This is the outer shell of an instrument's lid. Datum: hinge axis, lid shut, unit's centreline.

Four frame pillars end 79 mm up, at 55 mm either side, 38 and 178 mm forward; 3.5 mm tapping screws rise through them. A handle shaft crosses 111 mm forward, 62 mm up, with 18 mm hubs through both sides. Handle arms swing 107.3 mm out. Fixed hinge pieces fill the rear up to 6.5 mm high, within 80 mm of centre, while the lid turns 95 degrees. The housing's top, 10 mm below the axis, stops the cover at that angle. The 2.9 mm hinge rod is pushed in from the side.

Two hooks turn with the shaft, 83.6 mm out. Raised, they rest 89.8 mm up and 159 mm forward, held by 15 x 4 mm disc magnets. With the lid open, their tips, 71 mm behind the shaft, must not rise more than 1 mm past its level. Flame-rated, wiped with ethanol, warm inside. 1,500 yearly.

One deep shell with bosses, stops and openings suits injection moulding. PC-ABS V0 gives the flame rating and a tough outer skin.

The arms allow 107.3 mm each side; I use 106.7. Walls are 3 mm, with 0.8 degrees of draft. All screws enter from inside, into four 7.6 mm bosses with 2.95 mm pilot holes, so the outside stays plain.

The rear wall has a notch about 160 mm wide, at least 7 mm above the axis, and its lower edge is bevelled. Without the notch it would strike the fixed hinge pieces as the lid turns. Without the bevel its lower edge would swing 11.1 mm from the axis and strike the housing's top, 10 mm below; the bevel brings that to 9.7 mm. Slides form the 19 mm hub holes and the 4.5 mm holes for the rod.

Each magnet sits in a 15.2 mm pocket whose rim stands 0.2 mm proud, so the hook lands on plastic and not on the brittle magnet. A 2.2 mm fin on each side reaches down to 0.5 mm above the shaft's level and stops the hook's tip.

CAD program (build123d, mm):

```python
"""Lid cover. y runs forward from the unit's rear, z up from the table; the hinge axis lies at y = 24, z = 222."""

from functools import cache
from math import radians, tan
from build123d import *

HALF = 125
HEIGHT = 319
WALL = 3
DRAFT = 1
HINGE_Y = 24
HINGE_Z = 222
ROD_D = 3
BLOCK_Y = 135
LID_HALF = 106.7
LID_Y = (15, 228)
LID_Z = 215.5
LID_EDGE = 6
LID_DRAFT = 0.8
NOTCH, NOTCH_TOP, BEVEL = (81.5, 80), 229, 1.8
LID_NOSE = 36
PILLARS, PILLAR_TOP = [(x, y) for x in (-55, 55) for y in (62, 202)], 301
SHAFT_Z = 284
HUB_D = 18
CARRIER = (157, 98)
PLAY = 0.3
STEEL = 3
LINK_X = CARRIER[0] / 2 + PLAY
HOOK_X = LINK_X + STEEL + PLAY
HOOK_OUT = 71
HOOK_REST, HOLDER_Y, HOLDER = 27.8, BLOCK_Y + 48, (15, 4)  # the raised hooks lie this far over the shaft, each under a magnet
CUT = Mode.SUBTRACT
UP = (Align.CENTER, Align.CENTER, Align.MIN)


def slope(angle):
    return tan(radians(angle))


def span(size, middle=0):
    return middle - size / 2, middle + size / 2


HOLDERS = [(x, HOLDER_Y) for x in span(2 * HOOK_X + STEEL)]


def drafted(sketch, plane, high, angle):
    """A sketch drawn up from its plane; it narrows by the draft angle."""
    with BuildPart() as prism:
        extrude(sketch, high)
        if angle:
            draft(prism.faces().filter_by(Axis.Z, reverse=True), Plane.XY, angle)
    return plane * prism.part


def box(x, y, z, r=0, draft=0, mode=Mode.ADD):
    """A block over the spans x and y, from z[0] to z[1]; it narrows that way by its draft."""
    with BuildSketch() as plan:
        size = abs(x[1] - x[0]), abs(y[1] - y[0])
        RectangleRounded(*size, r) if r else Rectangle(*size)
    add(drafted(plan.sketch, Plane((sum(x) / 2, sum(y) / 2, z[0]), (1, 0, 0), (0, 0, z[1] - z[0])), abs(z[1] - z[0]), draft), mode=mode)


def pins(places, z, d, draft=0, mode=Mode.ADD):
    """Round bosses or holes from z[0] to z[1]; they narrow that way by their draft."""
    h = abs(z[1] - z[0])
    with Locations([Location((*at, z[0]), (180 * (z[1] < z[0]), 0, 0)) for at in places]):
        Cone(d / 2, d / 2 - h * slope(draft), h, align=UP, mode=mode) if draft else Cylinder(d / 2, h, align=UP, mode=mode)


def cross(places, x, d, mode=CUT):
    """Holes or pins along x, at places (y, z)."""
    with Locations([(sum(x) / 2, *at) for at in places]):
        Cylinder(d / 2, abs(x[1] - x[0]), rotation=(0, 90, 0), mode=mode)


def outline(plane, points, grow=0):
    """A face through points (u, v) or (u, v, corner radius)."""
    with BuildSketch(plane) as face:
        Polygon(*[p[:2] for p in points], align=None)
        for u, v, r in (p for p in points if len(p) > 2):
            fillet(face.vertices().sort_by_distance((u, v, 0))[0], r)
        if grow:
            offset(amount=grow, kind=Kind.INTERSECTION)
    return face.sketch


def side(points, x, grow=0, mode=Mode.ADD):
    """A section (y, z) drawn out over the span x."""
    extrude(outline(Plane.YZ.offset(x[0]), points, grow), x[1] - x[0], dir=(1, 0, 0), mode=mode)


def front(points, y, mode=Mode.ADD):
    """A section (x, z) drawn out over the span y."""
    extrude(outline(Plane.XZ.offset(-y[0]), points), y[1] - y[0], dir=(0, 1, 0), mode=mode)


def mirrored(half):
    return [*half, *[(-p[0], *p[1:]) for p in reversed(half)]]


def cover_form(inset):
    with BuildPart() as form:
        box(span(2 * (LID_HALF - inset)), (LID_Y[0] + inset, LID_Y[1] - inset), (LID_Z, HEIGHT - inset), 0, LID_DRAFT)
        fillet(form.edges().group_by(Axis.Z)[-1].sort_by(Axis.Y)[-1], LID_NOSE - inset)
        fillet([e for e in form.edges() if e.center().Z > LID_Z + 1 and (abs(e.center().X) > 1 or e.center().Y < HINGE_Y)], LID_EDGE - inset)
    return form.part


def cover_notch():
    """The notch and the bevel that let the lid swing round its hinge."""
    with BuildPart() as notch:
        front(mirrored([(NOTCH[0], LID_Z), (NOTCH[1], NOTCH_TOP)]), (-40, LID_Y[0] + WALL + 1))
        box(span(10.6), (-40, LID_Y[0] + WALL + 0.9), (NOTCH_TOP - 1, NOTCH_TOP + 0.7), 0, 3)
        side([(-40, LID_Z), (LID_Y[0] + BEVEL, LID_Z), (LID_Y[0], HINGE_Z + 0.4), (-40, HINGE_Z + 0.4)], (-HALF, HALF))
    return notch.part


@cache
def cover_room():
    with BuildPart() as room:
        add(cover_form(WALL))
        pins(PILLARS, (HEIGHT, PILLAR_TOP), 7.6, DRAFT, CUT)
        pins(PILLARS, (PILLAR_TOP, PILLAR_TOP + 12), 2.95, DRAFT / 2)
        pins(HOLDERS, (HEIGHT, SHAFT_Z + HOOK_REST), HOLDER[0] + 4.4, DRAFT, CUT)  # the raised hooks stop on these rims
        pins(HOLDERS, (SHAFT_Z + HOOK_REST, HEIGHT - WALL), HOLDER[0] + 0.2, DRAFT / 2)
        for s in (-1, 1):  # lower stop of the hooks while the lid is open
            box((s * LINK_X, s * LID_HALF), span(2.2, BLOCK_Y - HOOK_OUT + 1.5), (HEIGHT, SHAFT_Z + 0.5), 0, DRAFT / 2, CUT)
    return room.part


with BuildPart() as cover:
    add(cover_form(0))
    add([cover_room(), cover_notch()], mode=CUT)
    cross([(BLOCK_Y, SHAFT_Z)], (-HALF, HALF), HUB_D + 1)
    cross([(HINGE_Y, HINGE_Z)], (-HALF, HALF), ROD_D + 1.5)

result = cover.part
```
